Computer cards in a laboratory machine stand under a sheet cover. A support is needed on its left and on its right, and one design must serve both. Datum: the middle of the cage, on the tray's top.

- Cover: its side flanges have inner faces 111 mm from the middle and reach from 72 mm up to the top, whose underside is at 97 mm. Each flange has two 4.5 mm holes, 82 mm up and 43 mm to the front and rear, for M4 screws from outside. The cover weighs 0.2 kg.
- Tray: M4 threads 121 mm from the middle, 45 mm to the front and rear.
- Cover and supports are joined on the bench, lowered over the cards as one unit, and then screwed to the tray from above.
- Room: the computer takes 70 mm on each side of the middle. On the tray, a cable window's edging begins at 132 mm.
- Dry air, 15 to 30 °C.
- Yearly quantity: 80.

Each support is an angle of 2 mm 5052-H32, laser cut and bent once. The load is only 0.1 kg a side, so the shape follows from access.

The foot points outward. Once the cage is lowered over the cards, its inside can't be reached, but a screw 121 mm from the middle stands clear of the cover and takes a key from above. The foot ends at 129 mm, 3 mm before the window's edging.

The wall's outer face lies at 111 mm, against the cover's flange. Its two 5.4 mm holes take M4 clinch nuts, pressed in from the inside, so the outer face stays flush and the cover's screws need no loose nuts. The wall is 94 mm high and stops 3 mm below the cover's top, so the height is set by the screws alone.

All holes lie symmetrically to front and rear. The same piece, given half a turn, therefore fits the other side. The length is 136 mm and the bend's inside radius is 2 mm, one thickness.

The model, in CadQuery:

```python
"""Cage side."""

import cadquery as cq

METRIC = {2: (0.4, 2.4, 4.5), 2.5: (0.45, 2.9, 5), 3: (0.5, 3.4, 6), 4: (0.7, 4.5, 8), 5: (0.8, 5.5, 10), 6: (1, 6.6, 11)}  # pitch, clearance, counterbore


def grid(xs, ys):
    return [(x, y) for x in xs for y in ys]


PANEL_T = 2
CAGE_W = 220
CAGE_H = 98
CAGE_FEET = grid((-121, 121), (-45, 45))
CAGE_SCREWS = grid((-43, 43), (82,))

t, half = PANEL_T, CAGE_W / 2

# Sheet t thick, bent to an inside radius of t
part = (
    cq.Workplane("XZ")
    .moveTo(half - t / 2, CAGE_H - 2 * t)
    .lineTo(half - t / 2, 2 * t)
    .tangentArcPoint((half + 1.5 * t, 0), relative=False)
    .lineTo(half + 19, 0)
    .lineTo(half + 19, t)
    .lineTo(half + 1.5 * t, t)
    .tangentArcPoint((half + t / 2, 2 * t), relative=False)
    .lineTo(half + t / 2, CAGE_H - 2 * t)
    .close()
    .extrude(68, both=True)
)

feet = cq.Workplane("XY").pushPoints(CAGE_FEET).circle(METRIC[4][1] / 2).extrude(t)
screws = (
    cq.Workplane("YZ", origin=(half - t, 0, 0))
    .pushPoints(CAGE_SCREWS)
    .circle(5.4 / 2)
    .extrude(15)
)

result = part.cut(feet).cut(screws)
```
